In a robot's wrist, this short shaft takes the drive from a mitre gear to a toothed belt. Measure along it from the apex of the gear's pitch cone, in mm.

- Mitre gear: bore 12 H7, which measures 12.015, from 19 to 38.
- Two ball bearings, 12 × 28 × 8, at 38 to 46 and 82 to 90. Their inner rings are 17.1 across and are to be a light press fit.
- Pulley: bore 12 H7, which also measures 12.015, from 91 to 105, for a 9 mm belt on a 44.6 pitch circle.
- Gear and pulley are driven by 4 × 4 × 12 keys. An M4 set screw in each hub, a quarter turn from the key, bears on the shaft and keeps the hub from sliding.
- Peak torque 4 N·m, both ways; 4,020 rpm.
- Nothing may reach below 18 or above 108.
- It sits in closed rooms, one with grease. 100 a year.

The torque is small: 4 N·m on a 6 mm radius puts 667 N on a key. Over 8 mm of straight flank and 1.5 mm of height, that is 56 MPa. The load reverses at every move, so the keyseats shouldn't wear; I turn the shaft from tempered 42CrMo4, which needs no later hardening.

It runs from 19 to 106 mm. One diameter, 12.01 mm, serves both bearings, gear and pulley, so everything goes on from its own end, and the bearings get 0.01 mm of interference. Gear and pulley slide on with 0.005 mm of play. The journals are ground for that.

Between the bearings a 16 mm collar, from 46 to 82, gives each inner ring a shoulder. It stays below the ring's 17.1 mm, so it can't touch the seals. The keyseats are 2.5 mm deep, centred at 28.5 and 98, and both face the same way. The ends are chamfered by 0.5 mm.

The model, in build123d:

```python
"""Cross shaft 6."""

import math
from typing import NamedTuple
from build123d import *

WORLD = Location()
X, Y, Z = Vector(1, 0, 0), Vector(0, 1, 0), Vector(0, 0, 1)
KEY = {10: (3, 3, 1.8), 12: (4, 4, 2.5), 16: (5, 5, 3), 20: (6, 4, 2), 22: (6, 6, 3.5), 32: (10, 8, 5)}  # DIN 6885: width, height, depth in the shaft
KEY_LENGTH = 12
SLIP = 0.02
WARM_TIGHT = 0.0006  # interference of a large ring in aluminium, as a share of its diameter: a third of it is left at 60 C
SMALL_JOURNAL = 0.01  # interference of inner rings up to 20 mm: ISO 286 k5
LEAD = 0.5  # lead-in chamfer
SEAL_LEAD, SEAL_LEAD_ANGLE = 3, 20  # the lead-in that an O-ring or a lip passes
SEAL_LEAD_WIDTH = SEAL_LEAD * math.tan(math.radians(SEAL_LEAD_ANGLE))


def facing(way, at=(0, 0, 0), turn=0):
    """A plane through at whose z points along way."""
    way = Vector(way).normalized()
    across = Y if abs(way.X) > 0.99 else (X - way * way.X).normalized()
    return Plane(Vector(at), across, way).location * Rot(0, 0, turn)


def polar(r, angle, centre=(0, 0)):
    return centre[0] + r * math.cos(math.radians(angle)), centre[1] + r * math.sin(math.radians(angle))


def turned_to(place, way):
    return (place * Pos(way)).position - place.position


class Cut(NamedTuple):
    """A machined bore, pocket or face: all over its floor is taken away, within a diameter or an outline."""

    floor: Location
    shape: object
    height: float
    island: float = 0  # diameter of a spigot that is left standing
    fit: bool = False  # a seat: it gets a finish pass and a lead-in at this height over the floor
    sealed: bool = False  # an O-ring goes into it, over the long lead-in


def rounded(corners):
    """The circles that round a polygon of (u, v, radius), anticlockwise; a hollow corner gets a negative radius."""
    circles = []
    for before, (u, v, r), after in zip(corners[-1:] + corners[:-1], corners, corners[1:] + corners[:1]):
        a, b = ((Vector(*p[:2]) - Vector(u, v)).normalized() for p in (before, after))
        centre = Vector(u, v) + (a + b).normalized() * (r / math.sin(math.radians(a.get_angle(b)) / 2))
        circles.append((centre.X, centre.Y, r if b.cross(a).Z > 0 else -r))
    return circles


def outline(circles, place=WORLD):
    """The face inside a string drawn anticlockwise round circles of (u, v, radius)."""
    runs = []
    for (u0, v0, r0), (u1, v1, r1) in zip(circles, circles[1:] + circles[:1]):
        out = math.atan2(v1 - v0, u1 - u0) - math.acos((r0 - r1) / math.hypot(u1 - u0, v1 - v0))
        runs.append((Vector(*polar(r0, math.degrees(out), (u0, v0))), Vector(*polar(r1, math.degrees(out), (u1, v1)))))
    edges = []
    for (a, b), (c, _) in zip(runs, runs[1:] + runs[:1]):
        edges.append(Edge.make_line(a, b))
        if (c - b).length > 1e-6:
            edges.append(Edge.make_tangent_arc(b, b - a, c))
    return Face(Wire(edges)).moved(place)


def disc(d, place=WORLD):
    return Face(Wire.make_circle(d / 2)).moved(place)


def figure(shape, place=WORLD):
    return outline(shape, place) if isinstance(shape, list) else disc(shape, place)


def spun(profile, place=WORLD):
    """A solid of revolution through (radius, z); a third number rounds that corner."""
    with BuildPart() as part:
        revolve(outline(rounded([(*p, 0)[:3] for p in profile]), Plane.XZ.location), Axis.Z)
    return part.part.moved(place)


def sleeve(bore, outside, z0, z1, lead=0):
    """The profile of a ring, with its outer edges broken."""
    r = outside / 2
    return [(bore / 2, z0), *([(r - lead, z0), (r, z0 + lead), (r, z1 - lead), (r - lead, z1)] if lead else [(r, z0), (r, z1)]), (bore / 2, z1)]


def machine(cuts):
    for cut in cuts.values():
        face = figure(cut.shape, cut.floor)
        extrude(face - disc(cut.island, cut.floor) if cut.island else face, cut.height, dir=turned_to(cut.floor, Z), mode=Mode.SUBTRACT)
    for cut in cuts.values():
        if cut.fit and not cut.island and not isinstance(cut.shape, list):
            r, top = cut.shape / 2, cut.fit
            deep, wide = (SEAL_LEAD, SEAL_LEAD_WIDTH) if cut.sealed else (LEAD, LEAD)
            add(spun([(r - 1, top - deep), (r, top - deep), (r + wide, top), (r - 1, top)], cut.floor), mode=Mode.SUBTRACT)


def key_slot(d, z, length=KEY_LENGTH):
    """The keyseat in a shaft along z; it faces +x."""
    width, _, depth = KEY[d]
    reach = (length - width) / 2
    return Cut(facing(X, (d / 2 - depth, 0, z)), [(0, -reach, width / 2), (0, reach, width / 2)], depth + 1, fit=depth)


class Bearing(NamedTuple):
    """One ring is pressed and the other slides, so that no fitting force goes through the balls."""

    name: str
    bore: float
    outside: float
    width: float
    inner_ring: float
    in_aluminium: bool = False  # a slow, large bearing, whose seat grows with heat: its outer ring is the pressed one
    snap: tuple = ()  # a snap ring in the outer ring: its diameter, and how far its two sides lie from the top face

    @property
    def journal(self):
        return self.bore + (-SLIP if self.in_aluminium else SMALL_JOURNAL)

    @property
    def seat(self):
        return self.outside + (-round(WARM_TIGHT * self.outside, 2) if self.in_aluminium else SLIP)

    def track(self, gap):
        """Where the rings part; the balls are drawn as a bead on the outer ring"""
        r, mid, half = self.inner_ring / 2, self.width / 2, self.width / 5
        return [(r + gap, 0), (r + gap, mid - half + gap), (r + gap - 1, mid - half + gap), (r + gap - 1, mid + half - gap), (r + gap, mid + half - gap), (r + gap, self.width)]

    def inner(self):
        r, edge = self.bore / 2, 0.3
        with BuildPart() as ring_part:
            add(spun([(r + edge, 0), *self.track(0), (r + edge, self.width), (r, self.width - edge), (r, edge)]))
        return ring_part.part

    def outer(self):
        with BuildPart() as ring_part:
            add(spun([*sleeve(0, self.outside, 0, self.width, 0.3)[1:-1], *self.track(0.03)[::-1]]))
            if self.snap:
                d, near, far = self.snap
                add(spun(sleeve(self.outside - 2, d, self.width - far, self.width - near)))
        return ring_part.part


CROSS_BEARING = Bearing("BEARING 6001", 12, 28, 8, 17.1)  # sealed on both sides, clearance C3
WRIST_FAR = 85
MITRE_BACK = 38
MITRE_TOE = 19
WIDE_PULLEY = 20
PULLEY_WIDTH = 14
INNER_PULLEY, OUTER_PULLEY = 91, 107


class Shaft(NamedTuple):
    profile: list
    keys: tuple  # (diameter, z)

    @property
    def start(self):
        return min(z for _, z in self.profile)

    @property
    def end(self):
        return max(z for _, z in self.profile)

    @property
    def cuts(self):
        return {f"keyseat {k + 1}": key_slot(d, z) for k, (d, z) in enumerate(self.keys)}


def stepped(d, z0, z1, collar=None):
    """The outside of a shaft with chamfered ends; collar is (diameter, from, to)."""
    r = d / 2
    middle = [(r, collar[1]), (collar[0] / 2, collar[1]), (collar[0] / 2, collar[2]), (r, collar[2])] if collar else []
    return [(r - LEAD, z0), (r, z0 + LEAD), *middle, (r, z1 - LEAD), (r - LEAD, z1)]


def solid_shaft(d, z0, z1, collar=None):
    return [(0, z0), *stepped(d, z0, z1, collar), (0, z1)]


MITRE_KEY = (MITRE_TOE + MITRE_BACK) / 2
BLOCK_LOW, BLOCK_TOP = MITRE_BACK, WRIST_FAR + 5
CROSS_COLLAR = (16, BLOCK_LOW + CROSS_BEARING.width, BLOCK_TOP - CROSS_BEARING.width)
CROSS_SHAFT_5, CROSS_SHAFT_6 = (Shaft(solid_shaft(CROSS_BEARING.journal, MITRE_TOE, y + width + 1, CROSS_COLLAR), ((12, MITRE_KEY), (12, y + width / 2))) for y, width in ((OUTER_PULLEY, WIDE_PULLEY), (INNER_PULLEY, PULLEY_WIDTH)))
shaft = CROSS_SHAFT_6

with BuildPart() as part:
    add(spun(shaft.profile))
    machine(shaft.cuts)

result = part.part
```
